An unpowered cart runs on car wheels, and this part joins a wheel to its fixed axle. Sizes are from the wheel's mounting face.

- Wheel: centre bore 67.1 mm, five holes on 114.3 mm. The tyre's middle lies 15 mm inboard.
- Five M12 x 1.5 studs, knurled to 13.06 mm, are pressed in from inboard.
- Bearing: a sealed double-row unit, 30 x 60 x 37 mm, from 1 to 38 mm inboard. Its outer ring must be held both ways.
- Shaft seal 40 x 60 x 7 mm, running on a 40 mm land 39 to 52 mm inboard.
- The axle's end and locknut reach 28 mm outboard, with a washer 44 mm across. A standard 52 mm grease cap closes that end.
- Load about 3 kN, with side knocks at 340 mm radius.
- Rain and road dirt; 40 a year.

Everything is round about one axis, so the hub is turned from C45 bar and only the five stud holes go to a mill. The barrel and all bores are cut in one chucking, which keeps bearing, seal and cap in line.

The bearing's middle lies only 4.5 mm from the tyre's, so the 3 kN hardly tilts it. Its seat is 59.92 mm for a press fit. A shoulder at the 52 mm cap bore stops it outboard, and a circlip in a 63 mm groove holds it inboard. The same bore runs on to take the seal.

The barrel is 76 mm across, which leaves 8 mm of wall, and 6.5 mm at the groove. The flange is 146 mm across and 20 mm thick: about 9 mm of metal stays outside the stud holes, and the knurls get a long grip. The 67 mm pilot centres the wheel and reaches 28 mm out, so that it also encloses the axle's end.

The model, in CadQuery:

```python
"""Hub."""

import cadquery as cq

STUDS = 5
STUD_CIRCLE = 114.3
FLANGE_D, FLANGE_T, BARREL_D, BARREL_END = 146, 20, 76, -52
PILOT_D, PILOT_END, CAP_BORE, STUD_HOLE = 67, 28, 52, 13
HUB_BEARING = (30, 60, 37)  # DAC30600037: bore, outside, width
HUB_SEAT = HUB_BEARING[1] - 0.08
BEARING_OUT = -1
BEARING_IN = BEARING_OUT - HUB_BEARING[2]
CIRCLIP_GROOVE_D = 63
CIRCLIP_GROOVE_W = 2.15


def turned(outline):
    """The half section through (radius, z) points, ready to revolve about Z."""
    return cq.Workplane("XZ").polyline(outline).close()


seat, groove = HUB_SEAT / 2, BEARING_IN - CIRCLIP_GROOVE_W
outline = [(seat + 1, BARREL_END), (BARREL_D / 2 - 1, BARREL_END), (BARREL_D / 2, BARREL_END + 1), (BARREL_D / 2, -FLANGE_T),
           (FLANGE_D / 2 - 1, -FLANGE_T), (FLANGE_D / 2, 1 - FLANGE_T), (FLANGE_D / 2, -1), (FLANGE_D / 2 - 1, 0),
           (PILOT_D / 2, 0), (PILOT_D / 2, PILOT_END - 1), (PILOT_D / 2 - 1, PILOT_END),
           (CAP_BORE / 2 + 1, PILOT_END), (CAP_BORE / 2, PILOT_END - 1), (CAP_BORE / 2, BEARING_OUT), (seat, BEARING_OUT),
           (seat, BEARING_IN), (CIRCLIP_GROOVE_D / 2, BEARING_IN), (CIRCLIP_GROOVE_D / 2, groove), (seat, groove), (seat, BARREL_END + 1)]
hub = (
    turned(outline)
    .revolve(360, (0, 0), (0, 1))
    .copyWorkplane(cq.Workplane("XY"))
    .polarArray(STUD_CIRCLE / 2, 180 / STUDS, 360, STUDS)
    .hole(STUD_HOLE)
)

result = hub
```
